- Guides the top edge of an oven's floating window pane. Another holder below carries the weight.
- Datum: middle of the pane's top edge, at mid-thickness. The pane is 266 mm wide and 12.7 mm thick. A silicone pad, 1.5 mm thick, wraps the edge and laps both faces by 8 mm.
- Two rods, 5 mm in diameter, run square to the pane, 143 mm either side and 11 mm below the datum. Their height relative to the pane may be 2 mm out.
- On each rod a 10 mm spring pushes the holder toward the chamber with 7 N, at 7.85 mm behind mid-thickness. A 7 mm shoulder and a clip end the travel: 2.5 mm forward, 3 mm back.
- The chamber's gasket touches the pane's back up to 10.6 mm below the datum.
- Free depth, travel included: 12.2 mm forward, 16 mm back.
- The chamber reaches 200 °C.
- 400 a year.

The holder must grip a padded glass edge and slide on two rods without forcing the pane out of place. I fold it from 1.5 mm 304 sheet, which needs no paint beside a 200 °C chamber.

The main part is a channel, 266 mm long and 15.7 mm wide inside: the glass plus two pads. Its lips lap the pane by 8 mm and so end 2.6 mm short of the gasket.

Past the glass, the web and rear lip run on to an 18 mm ear at each rod. The ears lie in the plane of the rear lip, where the springs press. The 11 mm lip alone would bend at 7 × 10 / (11 × 1.5² / 6) = 17 MPa, and the web helps it.

Each ear has an upright slot, 10 x 6 mm. On a 5 mm rod that allows 2.5 mm up or down, which covers the 2 mm error; round holes would bind. At 6 mm wide, the slot still stops on the 7 mm shoulder.

The model, in CadQuery:

```python
"""Glass holder. The lower one carries the pane by a hole and a slot; the upper one's upright slots take up the pane's height.

Origin in the middle of the pane's top edge; Y points up, Z to the oven's front.
"""

import cadquery as cq

PLATE = 1.5
GLASS, GLASS_T, PAD, LAP = 266, 12.7, 1.5, 8
ROD_X = 143
ROD_Y = 122
HOLDER_EYES = [(10, 6, 90)] * 2

web, side = PAD + PLATE, GLASS_T / 2 + PAD + PLATE
ear, eye = 18, ROD_Y - GLASS / 2
bend = 2 * PLATE  # outer radius of the folds

# Folded channel over the full width
holder = (
    cq.Workplane("YZ")
    .moveTo(-LAP, -side)
    .lineTo(web - bend, -side)
    .tangentArcPoint((web, bend - side), relative=False)
    .lineTo(web, side - bend)
    .tangentArcPoint((web - bend, side), relative=False)
    .lineTo(-LAP, side)
    .lineTo(-LAP, side - PLATE)
    .lineTo(web - bend, side - PLATE)
    .tangentArcPoint((web - PLATE, side - bend), relative=False)
    .lineTo(web - PLATE, bend - side)
    .tangentArcPoint((web - bend, PLATE - side), relative=False)
    .lineTo(-LAP, PLATE - side)
    .close()
    .extrude(ROD_X + ear / 2, both=True)
)

# The front lip and its fold are only as wide as the glass
lip_ends = (
    cq.Workplane("XY", origin=(0, 0, side - bend))
    .pushPoints([(-GLASS / 2 - ear, 0), (GLASS / 2 + ear, 0)])
    .rect(2 * ear, 4 * LAP)
    .extrude(2 * bend)
)
holder = holder.cut(lip_ends)

# Ears for the rods
ears = (
    cq.Workplane("XY", origin=(0, 0, -side))
    .pushPoints([(-ROD_X, eye), (ROD_X, eye)])
    .rect(ear, ear)
    .extrude(PLATE)
    .edges("|Z")
    .fillet(4)
)
holder = holder.union(ears)

for x, slot in zip((-ROD_X, ROD_X), HOLDER_EYES):
    holder = holder.cut(
        cq.Workplane("XY", origin=(x, eye, -side)).slot2D(*slot).extrude(PLATE)
    )

result = holder
```
